A plush puppy's head needs a soft back half that gives the sewn skin its shape and closes the space behind the eye mechanism.

- Skin outside, in mm, as height / half width / rearmost y / superellipse exponent: 153/46/26/2.3, 157/51/30/2.3, 164/57/35/2.3, 174/65/42/2.4, 192/74/51/2.5, 204/76/55/2.6, 213/77/57/2.7, 224/77/58/2.8, 240/76/58/2.7, 260/70/53/2.5, 278/57/43/2.3, 291/40/29/2.1, 298/21/12/2, 299.8/8/0/2.
- The cloth is 1 mm thick.
- It meets the front half on the plane y = -8, and the torso at height 153.
- A wire connector stands in the neck: x ±6.3, y -10 to -2, up to height 165.
- It must yield to a hug and recover. Hand stuffing is to be avoided.
- 100,000 a year.

The skin fixes the outside, so what remains is how to fill it. Loose fibre would need hand work and would not hold this shape evenly. I pour soft polyurethane foam in a closed mould and leave the middle empty.

A 5 mm shell keeps the curve under the cloth and still gives to a hand. Solid foam would add mass and do nothing for the shape. The outside lies 1 mm inside the skin, for the cloth.

The shell ends flat on y = -8. That plane is both the mould's parting and the glue face to the front half. Every level section is widest there, so the foam comes off its core without a slide.

At the neck I close the shell with a 5 mm floor, which stands on the torso. The connector passes through it in a notch 12.6 mm wide that reaches 6 mm back from the seam plane, so the plug can be laid in before the halves meet.

The part in FreeCAD (millimetres):

```python
"""Nape padding."""

import math
import FreeCAD as App
import Part
from FreeCAD import Vector

CLOTH = 1  # knitted backing with its pile laid flat
SEAM_Y = -8  # side seams of head and torso
NECK_Z = 153
HEAD = [(150, 41, -39, 23, 2.3, 0, 18), (NECK_Z, 46, -44, 26, 2.3, 5, 21), (157, 51, -50, 30, 2.3, 25, 26), (164, 57, -57, 35, 2.3, 38, 32),
        (174, 65, -66, 42, 2.4, 37, 36), (192, 74, -77, 51, 2.5, 28, 38), (204, 76, -82, 55, 2.6, 19, 32), (213, 77, -84, 57, 2.7, 7, 21),
        (224, 77, -85, 58, 2.8, 0, 16), (240, 76, -84, 58, 2.7, 0, 16), (260, 70, -79, 53, 2.5, 0, 16), (278, 57, -68, 43, 2.3, 0, 16),
        (291, 40, -53, 29, 2.1, 0, 16), (298, 21, -33, 12, 2, 0, 16), (299.8, 8, -18, 0, 2, 0, 16)]
PADDING = 5
CASE_Y = -7
NECK_PLUG = (12.6, 6, 24)
Y = Vector(0, 1, 0)


def running(steps):
    """The way covered before each step and after the last."""
    run = [0]
    for step in steps:
        run.append(run[-1] + step)
    return run


def resample(rows, count, metric=(0, 1, 2)):
    """Rows at even steps along smooth curves through the given ones."""
    steps = [math.dist([a[i] for i in metric], [b[i] for i in metric]) for a, b in zip(rows, rows[1:])]
    rates = [[(v - u) / h for u, v in zip(a, b)] for a, b, h in zip(rows, rows[1:], steps)]
    slopes = [[(p * k + q * h) / (h + k) if p and q else 0 for p, q in zip(a, b)] for a, b, h, k in zip(rates, rates[1:], steps, steps[1:])]
    slopes = [[2 * r - s for r, s in zip(rates[0], slopes[0])], *slopes, [2 * r - s for r, s in zip(rates[-1], slopes[-1])]]
    run, out = running(steps), []
    for i in range(count):
        s = run[-1] * i / (count - 1)
        k = min(sum(r <= s for r in run) - 1, len(steps) - 1)
        t, h = (s - run[k]) / steps[k], steps[k]
        out.append([(1 + 2 * t) * (1 - t) ** 2 * a + t * (1 - t) ** 2 * h * p + t * t * (3 - 2 * t) * b + t * t * (t - 1) * h * q
                    for a, b, p, q in zip(rows[k], rows[k + 1], slopes[k], slopes[k + 1])])
    return out


def arch(fullness):
    """Half a unit superellipse, from (1, 0) over (0, 1) to (-1, 0)."""
    turns = [(math.cos(k * math.pi / 300), math.sin(k * math.pi / 300)) for k in range(301)]
    return [(c / (r := (abs(c) ** fullness + abs(s) ** fullness) ** (1 / fullness)), s / r) for c, s in turns]


def spaced(points, count):
    """count + 1 points at even steps along a fine polyline."""
    run = running([math.dist(a, b) for a, b in zip(points, points[1:])])
    out = []
    for k in range(count + 1):
        s = run[-1] * k / count
        i = min(sum(r <= s for r in run) - 1, len(points) - 2)
        a, b = Vector(*points[i]), Vector(*points[i + 1])
        out.append(a + (b - a) * ((s - run[i]) / (run[i + 1] - run[i])))
    return out


def trunk_net(levels, metric=(0, 1, 2)):
    """Points on the back half of the head, in level rows."""
    return [spaced([(half * u, SEAM_Y + (back - SEAM_Y) * v, z) for u, v in arch(fullness)], 20)
            for z, half, front, back, fullness, *_ in resample(HEAD, levels, metric)]


def inset(net, depth, up):
    """The net moved inward by depth. up: the way from its seam plane to its crown."""
    out = []
    for i, row in enumerate(net):
        before, after = net[max(i - 1, 0)], net[min(i + 1, len(net) - 1)]
        across = [up, *(b - a for a, b in zip(row, row[2:])), -up]
        out.append([way.cross(b - a).normalize() for way, a, b in zip(across, before, after)])
    sign = math.copysign(depth, out[len(net) // 2][len(net[0]) // 2].dot(up))
    return [[p - n * sign for p, n in zip(row, normals)] for row, normals in zip(net, out)]


def spline(points, start, end):
    """A cubic spline through points at parameters 0, 1, 2..., with the given derivatives at its ends."""
    first, last = points[0] + start * (1 / 3), points[-1] - end * (1 / 3)
    sums = [p * 6 for p in points[1:-1]]
    sums[0] = sums[0] - first * 1.5
    sums[-1] = sums[-1] - last * 1.5
    weights = [3.5] + [4.0] * (len(sums) - 2) + [3.5]
    for i in range(1, len(sums)):
        sums[i] = sums[i] - sums[i - 1] * (1 / weights[i - 1])
        weights[i] -= 1 / weights[i - 1]
    poles = [sums[-1] * (1 / weights[-1])]
    for i in range(len(sums) - 2, -1, -1):
        poles.append((sums[i] - poles[-1]) * (1 / weights[i]))
    curve = Part.BSplineCurve()
    curve.buildFromPolesMultsKnots([points[0], first, *poles[::-1], last, points[-1]], [4] + [1] * len(sums) + [4],
                                   [float(i) for i in range(len(points))], False, 3)
    return curve


def lofted(net, up, depth, past):
    """The solid between a net and its flat seam, depth under the surface, its ends reaching past the seam by past."""
    rows = inset(net, depth, up)
    for end in (0, -1):
        square = (net[end][-1] - net[end][0]).cross(up).normalize()
        rows[end] = [p + square * (rows[end][0] - p).dot(square) for p in rows[end]]
    wires = []
    for row in rows:
        reach = min(past, 1.3 * (row[1] - row[0]).Length)
        step = (row[1] - row[0]).Length + reach
        points = [row[0] - up * reach, *row[1:-1], row[-1] - up * reach]
        curve = spline(points, up * step, up * -step)
        seam = Part.LineSegment(points[-1], points[0])
        wires.append(Part.Wire([curve.toShape(), seam.toShape()]))
    return Part.makeLoft(wires, True, False, False, 8)


def neck_room():
    """The room that the connector in the neck takes."""
    long, wide, high = NECK_PLUG
    return Part.makeBox(long, wide + 2, high, Vector(-long / 2, CASE_Y - wide / 2, NECK_Z - high / 2))


def padding_outside():
    body = lofted(trunk_net(60, (0, 1, 2, 5)), Y, CLOTH, 1)
    return body.common(Part.makeBox(400, 400, 400 - NECK_Z, Vector(-200, SEAM_Y, NECK_Z)))


def padding_room():
    """The hollow in the padding, above its floor."""
    hollow = lofted(trunk_net(18), Y, CLOTH + PADDING, 2)
    return hollow.common(Part.makeBox(400, 400, 400 - NECK_Z - 2 * PADDING, Vector(-200, -200, NECK_Z + PADDING)))


shell = padding_outside().cut(padding_room()).cut(neck_room())

result = shell.removeSplitter()
Part.show(result)
```
